- **Job:** join a robot's printed nylon neck to the steel shaft that turns it, and end the turn at 63° to each side.
- **Datum:** the shaft's upper face, on its axis, with the front at -y.
- **Shaft:** 17.5 mm across, with an M4 thread in the middle. Two 2.5 mm m6 dowels at (±5, 0), each placed within a zone 0.02 mm across, stand 2.8 mm out of it. The M4 screw's head is 7.6 mm wide and reaches over them.
- **Neck:** its foot is 24 x 20 mm, with M3 brass inserts at (±8, ±6) and a 9 mm bore for the M4 screw's head.
- **Stops:** fixed to the torso, from 1.0 to 4.0 mm high and never nearer than 16 mm to the axis. Each stop face is flat, runs from 16 to 24.5 mm out, and lies 4.5 mm beyond the 63° line, parallel to it.
- **Roof:** 4.0 mm above the datum.
- **Loads:** 2.5 N m of turning, also against a stop, and 2.5 N m of nodding.
- **Number:** 30 a year.

Nylon creeps under a tight screw, so the M4 screw should clamp metal only. That makes this a steel plate between shaft and neck. The M4 screw bears on it through the neck's bore, and four countersunk M3 screws pull it against the brass inserts.

It is 3 mm stainless, laser-cut. At that thickness the dowels end 0.2 mm below its top face, clear of the screw head that reaches over them. Each dowel carries 2.5/0.010 = 250 N, so their holes are reamed, each placed within a zone 0.04 mm across. The spacing can be out by 0.04 mm in the plate and 0.02 mm in the shaft, 0.06 mm in all. Over a dowel of 2.508 mm, holes of 2.53 mm allow only 0.022 mm, and some plates would not go on. Both holes are therefore reamed to 2.57 mm, which allows 0.062 mm. The neck can then slip by up to 0.45° either way if the M4 screw's grip gives.

The disc is 30 mm across and passes the stops by about 1 mm. The M3 heads lie partly over the shaft, so they are sunk flush from below.

A nose 9 mm wide reaches out to 22.5 mm in front, and its flank lies flat on a stop at 63°. Loaded near its tip, it sees 115 N x 7.4 mm over 41 mm³, or 21 MPa. It overlaps the stops by 2 mm in height.

CAD program (FreeCAD, mm):

```python
"""Neck plate. The lug's steel foot. It is dowelled and clamped to the pan shaft, and bears on the lug's inserts, so that no screw's pull passes through nylon. Its nose ends the pan."""

import FreeCAD as App
import Part
from FreeCAD import Vector

THICK = 3.04
CLEAR = {2: 2.4, 3: 3.4, 4: 4.5, 5: 5.5}  # clearance holes by thread
DOWEL_FREE = 2.57  # reamed; over 2.5 m6 dowels it takes up 0.06 of error in their spacing
COUNTERSINK = 7  # for ISO 10642 M3, whose head then lies just under the face
SHAFT_DOWELS = [(-5, 0), (5, 0)]
NECK_PLATE_D, NECK_PLATE_SCREWS = 30, [(x, y) for x in (-8, 8) for y in (-6, 6)]
NOSE = (9, 22.5)


def holes(spots, d):
    """Holes through the plate."""
    return [Part.makeCylinder(d / 2, THICK, Vector(x, y, 0)) for x, y in spots]


foot = Part.makeCylinder(NECK_PLATE_D / 2, THICK)
nose = Part.makeBox(NOSE[0], NOSE[1], THICK, Vector(-NOSE[0] / 2, -NOSE[1], 0))
foot = foot.fuse(nose).removeSplitter()
corners = [
    e for e in foot.Edges
    if abs(e.CenterOfMass.z - THICK / 2) < 0.01 and e.CenterOfMass.y < -1
]
foot = foot.makeFillet(0.8, corners)

foot = foot.cut(
    holes([(0, 0)], CLEAR[4])
    + holes(SHAFT_DOWELS, DOWEL_FREE)
    + holes(NECK_PLATE_SCREWS, CLEAR[3])
)
foot = foot.cut([
    Part.makeCone(COUNTERSINK / 2, 0.5, COUNTERSINK / 2 - 0.5, Vector(x, y, 0))
    for x, y in NECK_PLATE_SCREWS
])

result = foot
Part.show(result)
```
